This part carries one side of 25 wafers in an open cassette that is baked at 550 °C and washed in a bath.

- It stands between two plates 271 mm apart. Each plate has countersunk holes for M4 screws 25 mm either side of a 4.03 mm dowel hole, all on a line 148.5 mm from the cassette's centre.
- Wafers are 300 × 0.775 mm. Shelves are at 13 mm from the base plate and every 10 ±0.1 mm after that, with 6 mm clear or more.
- A wafer at rest may shift 1.5 mm sideways. Lifted 3 mm by a robot, it needs 3 mm.
- Opposite shelf tips stay 250 mm apart or more.
- A 5 mm handle plate covers the back, 155 mm from the centre. Its two M5 screws sit 7.5 mm from the ends and 33.5 mm off the middle, on one diagonal at the left side and the other at the right. Two 16 mm windows in the plate, centred 17.5 mm either side of the middle, run from 12.5 to 260 mm from the base plate.
- The handle is pulled with up to 200 N.
- 200 a year, for either side.

Pitch matters most, so all 25 slots are milled in one bar from one zero. The 303 bar is roughed, stress-relieved and finished, because slotting one face only would bow it.

It is 88 mm wide and 13 mm thick. Teeth are 3.5 mm and slots 6.5 mm. The slot bottom is 3.5 mm from the back at the shelf, which gives the 1.5 mm of play, then slopes at 30° to 2 mm for the lifted wafer. The slope is finished 2.6 mm above the shelf, inside the robot's lift. It also slides an off-centre wafer into place.

Two long windows in the back let gas and rinse water through, and the slot-bottom edges that a rim crosses are chamfered. The back is tapped M5 at all four corners, so one comb fits either side, and a 1 mm groove drains each hole. The solid ends hold the M4 threads and a pressed dowel.

The part in FreeCAD (millimetres):

```python
"""Side comb, lying on its back: x runs from the base plate to the top one, and z from the back, 155 from the cassette's centre, toward the wafers."""

from math import radians, tan
import FreeCAD as App
import Part
from FreeCAD import Vector

SLOTS, PITCH, SLOT_W, FIRST_SHELF = 25, 10, 6.5, 13
SPAN = 271
EDGE = 0.5
THREADS = {3: (0.5, 2.5, 3.4, 6.72), 4: (0.7, 3.3, 4.5, 8.96), 5: (0.8, 4.2, 5.5, 11.2)}
TAP_DEPTH, DRILL_DEPTH = 6.5, 8.5
DOWEL_L = 8
DOWEL_OUT = 3
DOWEL_ROOM = 0.5
DOWEL_DRILL = 3.7
DOWEL_TIGHT = 3.99
COMB_W = 88
COMB_T, COMB_SEAT, COMB_FLOOR = 13, 3.5, 2  # tooth tips 284 apart; slot bottoms 303 at the shelves, and 306 where a lifted wafer runs
SEAT_SLOPE = 30  # from the one to the other: a wafer set down off centre slides on to its shelves
TOOTH_R, TIP_R = 1.2, 1  # the teeth's noses and tips
COMB_SCREW = 25  # either side of one dowel
VENT_W, VENT_Y, VENT_R = 16, 17.5, 3
VENT_L = (SLOTS - 1) * PITCH + SLOT_W + 1
VENT_DEPTH = COMB_SEAT + 0.2
FLOOR_CHAMFER = VENT_DEPTH - COMB_FLOOR + EDGE  # on each edge that a rim crosses, at the mouths and the vents
CORNER_X, CORNER_Y = 7.5, 33.5
COVER_TAP = 8.5
DRAIN_W = 3
DRAIN_DEPTH = 1
UP = Vector(0, 0, 1)


def end_holes(y, z, ends=(0, SPAN)):
    """Places at y and -y on a comb's end faces, each with the direction into the comb."""
    return [(Vector(x, across, z), Vector(-1 if x > 0 else 1, 0, 0)) for x in ends for across in sorted({y, -y})]


def corners(hand):
    """Two opposite corners of a handle plate."""
    return [Vector(CORNER_X, hand * CORNER_Y, 0), Vector(SPAN - CORNER_X, -hand * CORNER_Y, 0)]


SLOT_X = [FIRST_SHELF + SLOT_W / 2 + n * PITCH for n in range(SLOTS)]
VENTS, MOUTHS = ([Vector(SLOT_X[SLOTS // 2], side * y, 0) for side in (1, -1)] for y in (VENT_Y, (COMB_W + VENT_W) / 2))


def blind_hole(at, into, d, drill, depth=TAP_DEPTH, beyond=DRILL_DEPTH - TAP_DEPTH):
    """The room of a tapped or reamed blind hole that starts at a point and runs along into."""
    hole = Part.makeCylinder(d / 2, depth, at, into)
    return hole.fuse(Part.makeCylinder(drill / 2, depth + beyond, at, into))


def rounded_rectangle(at, length, width, r):
    """A level rectangle with round corners, centred on a point."""
    x, y = length / 2 - r, width / 2 - r
    arcs = [
        Part.makeCircle(r, at + Vector(cx, cy, 0), UP, angle, angle + 90)
        for cx, cy, angle in ((x, y, 0), (-x, y, 90), (-x, -y, 180), (x, -y, 270))
    ]
    edges = []
    for arc, following in zip(arcs, arcs[1:] + arcs[:1]):
        edges += [arc, Part.makeLine(arc.Vertexes[-1].Point, following.Vertexes[0].Point)]
    return Part.Wire(edges)


REAM_DEPTH = DOWEL_L - DOWEL_OUT + DOWEL_ROOM

# Teeth, with the outer edges of the two end ones left sharp
teeth = []
lefts = [0] + [x + SLOT_W / 2 for x in SLOT_X]
rights = [x - SLOT_W / 2 for x in SLOT_X] + [SPAN]
for left, right in zip(lefts, rights):
    tooth = Part.makeBox(right - left, COMB_W, COMB_T - COMB_SEAT, Vector(left, -COMB_W / 2, COMB_SEAT))
    noses = [
        e for e in tooth.Edges
        if COMB_SEAT + 1 < e.CenterOfMass.z < COMB_T - 1 and 1 < e.CenterOfMass.x < SPAN - 1
    ]
    tooth = tooth.makeFillet(TOOTH_R, noses)
    tips = [e for e in tooth.Edges if e.CenterOfMass.z > COMB_T - 0.01 and 1 < e.CenterOfMass.x < SPAN - 1]
    teeth.append(tooth.makeFillet(TIP_R, tips))

comb = Part.makeBox(SPAN, COMB_W, COMB_SEAT, Vector(0, -COMB_W / 2, 0))
comb = comb.multiFuse(teeth).removeSplitter()

# Slot floors
slope = (COMB_SEAT - COMB_FLOOR) / tan(radians(SEAT_SLOPE))
floors = []
for x in SLOT_X:
    left, right = x - SLOT_W / 2, x + SLOT_W / 2
    profile = Part.makePolygon([
        Vector(left, -COMB_W, COMB_SEAT),
        Vector(left + slope, -COMB_W, COMB_FLOOR),
        Vector(right, -COMB_W, COMB_FLOOR),
        Vector(right, -COMB_W, COMB_SEAT),
        Vector(left, -COMB_W, COMB_SEAT),
    ])
    floors.append(Part.Face(profile).extrude(Vector(0, 2 * COMB_W, 0)))
comb = comb.cut(floors)

# Vents, and the chamfers at the vents and the mouths
for at in VENTS:
    vent = Part.Face(rounded_rectangle(at, VENT_L, VENT_W, VENT_R))
    comb = comb.cut(vent.extrude(Vector(0, 0, VENT_DEPTH)))
for at in VENTS + MOUTHS:
    bottom = rounded_rectangle(at + Vector(0, 0, VENT_DEPTH - FLOOR_CHAMFER), VENT_L, VENT_W, VENT_R)
    top = rounded_rectangle(
        at + Vector(0, 0, VENT_DEPTH),
        VENT_L + 2 * FLOOR_CHAMFER,
        VENT_W + 2 * FLOOR_CHAMFER,
        VENT_R + FLOOR_CHAMFER,
    )
    comb = comb.cut(Part.makeLoft([bottom, top], True, True))

# Drains
drain_l = COMB_W - 2 * CORNER_Y
for x in (CORNER_X, SPAN - CORNER_X):
    for y in (-COMB_W / 2, COMB_W / 2):
        comb = comb.cut(Part.makeBox(DRAIN_W, drain_l, DRAIN_DEPTH, Vector(x - DRAIN_W / 2, y - drain_l / 2, 0)))

# Screw and dowel holes
for at in corners(1) + corners(-1):  # on both diagonals, so that one comb serves either side
    comb = comb.cut(blind_hole(at, UP, 5, THREADS[5][1], COVER_TAP))
for at, into in end_holes(COMB_SCREW, COMB_T / 2):
    comb = comb.cut(blind_hole(at, into, 4, THREADS[4][1]))
for at, into in end_holes(0, COMB_T / 2):
    comb = comb.cut(blind_hole(at, into, DOWEL_TIGHT, DOWEL_DRILL, REAM_DEPTH, DOWEL_ROOM))

result = comb.removeSplitter()
Part.show(result)
```
